Two removable service panels close openings in the sides of a sheet steel cabinet. Behind each upright edge of these openings we need something for the panel to rest against and be screwed to, four per cabinet and 800 a year.

Take the opening's edge as x = 0, positive into the opening, and the cabinet's floor as z = 0. The fixed wall is 2 mm steel, 945 mm tall, and its bends take up the first and last 6 mm of the height. The panel is also 2 mm thick and flush with the wall. Its edge is at x = 1, and one M5 × 8 screw passes it at x = 9, z = 801. The panel's foot and head are bent inward too, the lower bend ending at z = 6.5. Its foot is held by pins, and the panel is lifted 5 mm off them to come out. People lean on it. Left and right edges are mirror images, and I'd like a single part number.

A flat strip does both jobs. It is S235, 30 mm wide and 5 mm thick, laser cut and tapped once. It reaches 14 mm behind the fixed wall, enough for plug welds, and 15 mm behind the panel, so the panel rests on it along its height and the gap is covered from behind.

Thickness comes from the screw. After 2 mm of panel, 6 mm of an M5 × 8 is left, and 5 mm of strip gives a full diameter of thread. The 2 mm wall itself would hold only two turns or so.

The strip is 921 mm long and stops 12 mm short of both ends, clear of the bends. The panel's lower bend reaches z = 11.5 when the panel is lifted off its pins, and still passes under the strip. Its thread goes right through, so a strip turned about its upright axis fits the opposite edge with the hole at the same height. One part therefore serves all four places.

The part in OpenSCAD (millimetres):

```openscad
// Panel strip, drawn lying flat: x as in the brief, y is the height above the cabinet's floor (the brief's z), z the thickness.

$fn = 96;

HEIGHT = 945;
PANEL_GAP = 1;
PANEL_SCREW_Z = 801;
PANEL_SCREW_IN = 8;
PANEL_SCREW_D = 5;
STRIP_W = 30;
STRIP_T = 5;
STRIP_END = 12;
STRIP_X = 1;
STRIP_R = 2;
eps = 0.01;

module outline() {
    translate([STRIP_X, HEIGHT / 2])
        offset(r = STRIP_R)
            offset(delta = -STRIP_R)
                square([STRIP_W, HEIGHT - 2 * STRIP_END], center = true);
}

module strip_holes() {
    translate([PANEL_GAP + PANEL_SCREW_IN, PANEL_SCREW_Z, -eps])
        cylinder(d = PANEL_SCREW_D, h = STRIP_T + 2 * eps);
}

difference() {
    linear_extrude(STRIP_T)
        outline();
    strip_holes();
}
```
